- Closes the contact block of a 250 V, 4 A limit switch and leaves its terminals open for wiring. 200,000 a year.
- Datum: the case's rim, z up; y forward, x = y = 0 midway between the contacts.
- Case: 19.4 wide, y = -11.7 to 21, with 1.6 mm studs at (±8.7, 0).
- Terminals: pads 6 wide, flush with the rim, at x = ±5.4, from y = ±2.1 to ±11.6. M3 screws and 6 mm square washers at y = ±7.5.
- Contact carrier: slides below, top at z = -4.9.
- Push rod: 3 mm, axis at z = -7.2, in open slots 3.35 wide at the rim, in walls at y = 11.7 and 20.4.
- Two M2 x 16 screws at (±7, 18.3) enter threads 4.1 deep that start at z = -10.9.
- Wires come from behind; two cross to the front terminals.
- Cover: z = 5.8.

This lid holds the terminals and moving parts down while the screws stay within reach. It is moulded in flame-retardant glass-filled PBT, because it touches live metal.

The plate is 1.1 mm thick and overlaps each pad at one end or both. Its bays leave 0.2 mm beside the square washers, so they cannot turn. The rear bays open toward the wires.

Underneath, a 4.6 mm spine fills the 4.8 mm between the pads and takes the screwdriver's torque. A keel ends 0.1 mm above the carrier, which keeps it down, and parts the terminals on the left from those on the right. Two tongues, 3.25 mm wide, close the rod's slots and locate the lid.

On top, two barriers 3.3 mm high separate the circuits. The 5.4 mm channel between them gives each crossing wire 2.7 mm. The barriers stay 1.4 mm below the cover.

The seats for the M2 screws are raised to 1.6 mm. That gives 16 - 10.9 - 1.6 = 3.5 mm of engagement, 0.6 short of the thread's end.

CAD program (CadQuery, mm):

```python
"""Block lid. Its underside is z = 0."""

import cadquery as cq

DRAFT = 1
CASE_W, CASE_BACK, CASE_FRONT, CASE_WALL = 19.4, -11.7, 21, 1.2
CASE_TOP = 7.2
LID_T = 1.1
LID_SEAT = 1.6
RESET_Y = 12.3
CHANNEL_W = 5.4
KEEL_L = 12.3
CHAMBER_L = RESET_Y - CASE_BACK - 2 * CASE_WALL
BLOCK_SCREWS = [(-7, 18.3), (7, 18.3)]
STUDS = [(-8.7, 0), (8.7, 0)]
STUD_HOLE = 1.7
CONTACT_X = 5.4
TERMINAL_W = 6
TERMINAL_T = 0.8
TERMINAL_Y = 7.5
CARRIER_H = 4.6
GUIDE_PLAY = 0.15
ROD_D = 3


def block_plate(thickness):
    return (
        cq.Workplane("XY")
        .moveTo(0, (CASE_BACK + CASE_FRONT) / 2)
        .rect(CASE_W, CASE_FRONT - CASE_BACK)
        .extrude(thickness)
        .edges("|Z")
        .fillet(1.5)
    )


bay = TERMINAL_W / 2 + 0.2
lid = block_plate(LID_T)
for back, front in ((CASE_BACK - 1, bay - TERMINAL_Y), (3.6, TERMINAL_Y + bay)):  # the terminals' bays; the rear pair opens toward the cable
    y = (back + front) / 2
    bays = (
        cq.Workplane("XY")
        .pushPoints([(-CASE_W / 2, y), (CASE_W / 2, y)])
        .rect(CASE_W - 2 * (CONTACT_X - bay), front - back)
        .extrude(LID_T)
        .edges("|Z")
        .fillet(0.4)
    )
    lid = lid.cut(bays)

lid = (
    lid.union(cq.Workplane("XY").pushPoints(STUDS).circle(STUD_HOLE / 2 + 0.9).extrude(LID_T))
    .cut(cq.Workplane("XY").pushPoints(STUDS).circle(STUD_HOLE / 2).extrude(LID_T))
    .union(cq.Workplane("XY").pushPoints(BLOCK_SCREWS).circle(2.3).extrude(LID_SEAT))
    .cut(cq.Workplane("XY").pushPoints(BLOCK_SCREWS).circle(1.15).extrude(LID_SEAT))
)

# two barriers part the circuits; the front pair's cores lie in the channel between them
barrier_x = (CASE_W - 2 + CHANNEL_W) / 4
barriers = (
    cq.Workplane("XY", origin=(0, 0, LID_T))
    .pushPoints([(-barrier_x, -2.8), (barrier_x, -2.8)])
    .rect((CASE_W - 2 - CHANNEL_W) / 2, 1)
    .extrude(3.3, taper=DRAFT)
)

# a spine between the terminals' pads takes the screwdriver's torque
spine = (
    cq.Workplane("XY")
    .moveTo(0, (CASE_BACK + RESET_Y) / 2)
    .rect(2 * CONTACT_X - TERMINAL_W - 0.2, CHAMBER_L - 0.2)
    .extrude(-TERMINAL_T)
)

# a keel keeps the carrier down and parts the poles
keel = cq.Workplane("XY").rect(1.4, KEEL_L).extrude(CARRIER_H / 2 + 0.1 - CASE_TOP, taper=DRAFT)

# tongues close the rod's guides and locate the lid
tongues = (
    cq.Workplane("XY")
    .pushPoints([(0, RESET_Y - CASE_WALL / 2), (0, CASE_FRONT - CASE_WALL / 2)])
    .rect(ROD_D + GUIDE_PLAY + 0.1, CASE_WALL - 0.2)
    .extrude((ROD_D + GUIDE_PLAY) / 2 - CASE_TOP, taper=DRAFT)
)

result = lid.union(barriers).union(spine).union(keel).union(tongues)
```
